An operator carries a wafer pod by a grip on each side; this is the left one. y runs rearward and z up from the middle of the pod's underside.

The shell offers six 12 mm bosses with 4.1 mm pilot holes, all ending in the plane x -186: at y -108, z 49, 97, 145 and 193, and at y 48, z 53 and 97. The shell's wall lies 10 to 14 mm further in. The door frame ends at y -134.5, and the pod's base fills the room below z 21. Nothing may stand more than 29 mm out from the boss plane. Tapping screws, 4.8 x 13 mm with 9.1 mm heads, hold the handle. It also carries a side flange for a fork, at z 53 from y 60 to 86.

A gloved hand must fit. The grip alone must carry 170 N upward. Washing is at 70 °C, and water must run off. Make 20,000 a year.

Finger room decides the section. The grip's underside is 11 mm off the boss plane, and the plate is cut out behind it, so fingers have about 23 mm to the shell. The raised part is 112 mm long, enough for four gloved fingers. The whole grip stands 26 mm out, inside the limit.

A solid bar that size would sink and warp in the mould. The grip is therefore a 3 mm arched web, 32 mm wide, with five fins along it, 1.9 mm thick where they leave the web, open in the direction the mould pulls. As a beam of 170 mm the web alone sees 170 x 170 / 4 / (3 x 32² / 6) = 14 MPa. The joints at its ends still need a load test.

A 3 mm plate with 2.2 mm ribs takes the load to the six bosses, 28 N each if shared evenly. It is all one injection moulding in clear PC.

The part in CadQuery (millimetres):

```python
"""Handle left. Its x is the brief's -y, its y is the brief's z, and its z runs outward from the boss plane.
It is drawn as the right handle, with x as the brief's y, and then mirrored."""

from math import atan2, degrees, radians, tan
import cadquery as cq

WALL = 3
RIB = 2.2
DRAFT = 1
CLEAR_D = 5.3
SINK_D = 11
BASE_H = 21
HANDLE_PLATE = [(-133, BASE_H), (88, BASE_H), (88, 74), (64, 80), (64, 124), (80, 136), (80, 160), (50, 168), (42, 118),
                (-8, 116), (-84, 139), (-96, 150), (-96, 203), (-133, 203)]
HANDLE_SCREWS = [*((-108, 49 + 48 * k) for k in range(4)), (48, 53), (48, 97)]
HANDLE_HOLES = [(-68, 54), (-68, 96), (-31, 54), (-31, 106), (21, 54)]
GRIP_AT, GRIP_SLOPE, GRIP_L, GRIP_W, GRIP_LIFT, GRIP_H = (-104, 182), -13, 170, 32, 11, 26
GRIP = cq.Location((*GRIP_AT, 0), (0, 0, 1), GRIP_SLOPE)


def slope(angle):
    return tan(radians(angle))


def post(d, height, taper=DRAFT):
    """A round boss or core pin, d across at its foot."""
    return cq.Solid.makeCone(d / 2, d / 2 - height * slope(taper), height)


def rib(start, end, height, thick=RIB):
    """A drafted rib from start to end."""
    run = cq.Vector(*end) - cq.Vector(*start)
    return (
        cq.Workplane("XY")
        .rect(run.Length + thick, thick)
        .extrude(height, taper=DRAFT)
        .rotate((0, 0, 0), (0, 0, 1), degrees(atan2(run.y, run.x)))
        .translate(cq.Vector(*start) + run * 0.5)
    )


def bow(lift):
    """The grip's arch along its length, at this height off the boss plane."""
    return [(-GRIP_L, -1), (-GRIP_L, lift - GRIP_LIFT), (9, lift - GRIP_LIFT), (22, lift), (GRIP_L - 36, lift),
            (GRIP_L - 9, lift - GRIP_LIFT), (2 * GRIP_L, lift - GRIP_LIFT), (2 * GRIP_L, -1)]


def make_grip():
    # a cage of fins on an arched web
    grip = cq.Workplane("XY")
    for y in (-14, -7, 0, 7, 14):
        grip = grip.union(rib((2, y), (GRIP_L - 2, y), GRIP_H + 1, 2.4))
    for x in (22, 59, 97, GRIP_L - 36):
        grip = grip.union(rib((x, -14), (x, 14), GRIP_H + 1, 2.4))
    side = (
        cq.Workplane("XZ")
        .polyline([(0, 0), (GRIP_L, 0), (GRIP_L, 5), (GRIP_L - 26, GRIP_H), (16, GRIP_H), (0, 5)])
        .close()
        .extrude(GRIP_W, both=True)
        .edges("|Y and >Z")
        .fillet(16)
    )
    section = cq.Workplane("YZ").rect(GRIP_W + 4, 2 * GRIP_H).extrude(GRIP_L).edges("|X").fillet(14)
    web = (
        cq.Workplane("XZ")
        .polyline(bow(GRIP_LIFT + WALL))
        .close()
        .extrude(GRIP_W, both=True)
        .intersect(cq.Workplane("XY").box(GRIP_L, GRIP_W, GRIP_H, centered=(False, True, False)))
    )
    hollow = cq.Workplane("XZ").polyline(bow(GRIP_LIFT)).close().extrude(GRIP_W, both=True)
    return grip.intersect(side).intersect(section).union(web).cut(hollow)


def make_handle_right():
    window = (
        cq.Workplane(cq.Plane(GRIP))
        .center(GRIP_L / 2, 0)
        .rect(GRIP_L - 18, GRIP_W + 4)
        .extrude(WALL)
        .edges("|Z")
        .fillet(4)
    )
    handle = (
        cq.Workplane("XY")
        .polyline(HANDLE_PLATE)
        .close()
        .extrude(WALL)
        .edges("|Z")
        .fillet(3)
        .cut(window)
        .cut(cq.Workplane("XY").pushPoints(HANDLE_HOLES).circle(5).extrude(WALL))
        .union(cq.Workplane(obj=make_grip().val().moved(GRIP)))
    )
    low = BASE_H + 2
    for a, b, height in (
            ((-130, low), (-130, 200), 6), ((-86, low), (-86, 136), 6), ((-52, low), (-52, 126), 11), ((-8, low), (-8, 113), 11),
            ((35, low), (35, 113), 8), ((61, low), (61, 126), 11), ((85, low), (85, 71), 12),  # uprights
            ((-130, 200), (-101, 200), 8), ((-130, 108), (-86, 108), 9), ((-86, 67), (85, 67), 14), ((-130, 38), (85, 38), 9),  # ledges
            ((-99, 160), (-99, 148), 7), ((-99, 148), (-86, 136), 7.5), ((-86, 136), (-8, 113), 7), ((-8, 113), (61, 113), 7.5),  # round the hand hole
            ((-86, 90), (-52, 67), 4), ((-52, 100), (-8, 67), 4), ((61, 77), (85, 71), 7), ((61, 126), (77, 138), 10), ((77, 138), (77, 157), 8)):
        handle = handle.union(rib(a, b, height).translate((0, 0, 1)))
    handle = handle.union(rib((61, 53), (85, 53), GRIP_H - 3, RIB + 0.4).translate((0, 0, 1)))  # side flange for a fork

    bosses = (
        cq.Workplane("XY", origin=(0, 0, 1))
        .pushPoints(HANDLE_SCREWS)
        .eachpoint(lambda loc: post(SINK_D + 5, 6).moved(loc), True)
    )
    clearance = cq.Workplane("XY").pushPoints(HANDLE_SCREWS).circle(CLEAR_D / 2).extrude(WALL, both=True)
    sinks = (
        cq.Workplane("XY", origin=(0, 0, WALL))
        .pushPoints(HANDLE_SCREWS)
        .eachpoint(lambda loc: post(SINK_D, 5, -DRAFT).moved(loc), True)
    )
    return handle.union(bosses).cut(clearance).cut(sinks)


def make_handle_left():
    return make_handle_right().mirror("YZ")


result = make_handle_left()
```
